- Carries one edge of a sliding electrics tray in a welded base; the other side is its mirror image.
- Datum: x from the machine's middle, y rearward from the gantry's front face.
- Side rail: x 325 to 350. Front cross rail: y -325 to -300, its top level with the side rail's. Both are square tubes with 4 mm outer corner radii. A corner post stands on the side rail over y -325 to -300.
- The tray reaches x = 322 and lies at y -327 to 91 when shut; its side edges end at y = 85. Its underside runs 4 mm (±0.5) above the rails.
- A hold-down strip's foot, x 323 to 335, y -296 to 90, is fixed on top.
- The loaded tray weighs 10 kg and draws out 300 mm to the front.
- 600 a year.

With the tray out 300 mm, its middle hangs at y = -418, so the front end of the runner matters most. If support ended behind the post at y = -296, the tray's tail would lift with 98 x 122 / 81 = 148 N. I run a nose on beside the post to y = -322, over the front rail, and the lift falls to 98 x 96 / 107 = 88 N. The nose stops 0.5 mm short of the post.

The body is a flat strip, x 308 to 338. That laps the side rail by 13 mm, of which 4 mm lies over its rounded corner and 9 mm is flat seat for welding, and gives 14 mm under the tray's edge. S235 plate of 4 mm sets the tray's height directly.

Laser cutting makes the step and the 3 mm corners in one pass. Being flat, the piece turns over for the other side.

CAD program (OpenSCAD, mm):

```openscad
// Tray runner. Its nose runs on beside the post and over the front cross tube.

$fn = 96;

SEAM = 0.5;
TUBE = 25;
FRAME_HALF = 350;
CROSS_HALF = FRAME_HALF - TUBE;
RUNNER_T = 4;
RUNNER_X = [308, 338];
RUNNER_Y = [-296, 90];
RUNNER_NOSE = -322;
CORNER_R = 3;

inner = RUNNER_X[0];
outer = RUNNER_X[1];
front = RUNNER_Y[0];
rear = RUNNER_Y[1];
nose = CROSS_HALF - SEAM;

module outline() {
    // Rounded strip along the inner edge, out to the nose
    translate([inner, RUNNER_NOSE])
        offset(r = CORNER_R)
            offset(delta = -CORNER_R)
                square([nose - inner, rear - RUNNER_NOSE]);

    // Full width behind the nose, with square outer corners
    translate([inner + CORNER_R, front])
        square([outer - inner - CORNER_R, rear - front]);
}

module runner() {
    translate([0, 0, -RUNNER_T / 2])
        linear_extrude(height = RUNNER_T)
            outline();
}

runner();
```
